The electronics end of a robot's wrist joint needs a removable cover. Take the centre of the housing's rim as datum, with height along the joint's axis.

- The rim is an as-cast Ø94 edge with a wall of 3.9 to 4.7 mm, and wider by the port. Its plane tilts by 22° and is highest on the side of the link port.
- A foam gasket, 3 mm thick when free, lies on the rim. The casting varies by about 0.4 mm.
- Three posts with M3 threads end 21 mm up, on Ø70, at 60°, 180° and 300° from the port.
- Board, plugs, wires and brake knob reach up to 20 mm.
- IP54 against splashes and dust, 5 to 40 °C, with occasional knocks.
- A technician takes it off for service.
- Three per arm, 3,000 a year.

At 3,000 a year a mould pays, and ABS takes knocks without a coating. The cap is a cup with 2.5 mm walls and 1.5° of draft, so it leaves the tool along the joint's axis. Its top is 29 mm above the datum. The ceiling is at about 26 mm, clear of the wires at 20 mm.

The open edge follows the 22° rim. A thicker band round it holds the gasket and hangs 1.2 mm over the housing, which sheds splashes. The seat leaves 2 mm for the foam. That is 1 mm of squeeze, more than twice the casting's 0.4 mm scatter.

Three hollow bosses reach down 8 mm to the posts, so the screws clamp against metal and cannot crush the foam further. Each screw head sits 5.5 mm deep on a 2.5 mm floor. An M3 × 8 screw then enters its post by 5.5 mm. The crown is rounded by 7 mm, and the middle of the top is sunk by 0.8 mm.

The part in CadQuery (millimetres):

```python
"""Small cap. The centre of the housing's rim lies at z = 81, and the link port toward +x."""

from math import cos, radians, sin, tan
import cadquery as cq

R = 47
TOP = 110
RIM_Z = 81
CROWN = 7
BADGE_R = 25
CARRIER_Z = 57
POST_R = 35
POST = 40
DRAFT = 1.5
SLANT = 22  # of the rim under the cap
CARRIER_T = 5
CAP_WALL = 2.5
GASKET_T = 3  # closed-cell foam at its free thickness
POST_ANGLES = (60, 180, 300)
DECK = CARRIER_Z + CARRIER_T
CAP_BOSS = TOP - DECK - POST  # from the cap's top down to its posts


def polar(r, angle):
    return r * cos(radians(angle)), r * sin(radians(angle))


def around(r, angles):
    return [polar(r, a) for a in angles]


def lean(depth):
    return depth * tan(radians(DRAFT))


def turned(points):
    """Turned shape from the corners (r, z) of its half section."""
    return cq.Workplane("XZ").polyline(points).close().revolve(360, (0, 0, 0), (0, 1, 0))


def at_posts(piece, z):
    return (
        cq.Workplane("XY", origin=(0, 0, z))
        .pushPoints(around(POST_R, POST_ANGLES))
        .eachpoint(lambda loc: piece.val().moved(loc), True)
    )


def rim_plane(rise=0):
    slant = radians(SLANT)
    return cq.Plane((0, 0, RIM_Z + rise), (cos(slant), 0, sin(slant)), (-sin(slant), 0, cos(slant)))


CAP_SKIRT, CAP_BEAD, CAP_LIP = 1.2, 4, 1.5
CAP_SEAT = 2 / 3 * GASKET_T / cos(radians(SLANT))  # 1 of squeeze, against 0.4 of scatter on the cast rim


def dome(inset):
    """The cap's drafted cup with its rounded crown and sunk middle, inset from the outside."""
    low, top = RIM_Z - 0.5 * R, TOP - inset
    foot = R + 0.4 - inset
    cup = (
        turned([(0, low), (foot, low), (foot - lean(top - low), top), (BADGE_R + 1, top), (BADGE_R - 1, top - 0.8), (0, top - 0.8)])
        .edges("%CIRCLE").edges(">Z").edges(cq.selectors.RadiusNthSelector(-1))
        .fillet(CROWN - inset)
    )
    above_rim = cq.Workplane(rim_plane()).rect(4 * R, 4 * R).extrude(2 * R)
    return cup.intersect(above_rim)


def rim_band(r, low, high, taper):
    """A drafted disc that follows the slanted rim."""
    return (
        cq.Workplane(rim_plane(low))
        .ellipse(r / cos(radians(SLANT)), r)
        .copyWorkplane(cq.Workplane(rim_plane(high)))
        .ellipse((r - taper) / cos(radians(SLANT)), r - taper)
        .loft(ruled=True)
    )


def cap_outside():
    screw_hole = turned([(0, 0), (3.2, 0), (3, 2.5 - CAP_BOSS), (1.75, 2.5 - CAP_BOSS), (1.7, -CAP_BOSS), (0, -CAP_BOSS)])
    return (
        dome(0)
        .union(rim_band(R + CAP_LIP + 0.3, -CAP_SKIRT, CAP_BEAD, 0.3))
        .cut(at_posts(screw_hole, TOP))
    )


def cap_inside():
    boss = turned([(0, 0), (4.8, 0), (5.1, CAP_BOSS), (0, CAP_BOSS)])
    return (
        dome(CAP_WALL)
        .union(rim_band(R + 0.35, -CAP_SKIRT, CAP_SEAT, 0.1))
        .cut(at_posts(boss, TOP - CAP_BOSS))
    )


result = cap_outside().cut(cap_inside())
```
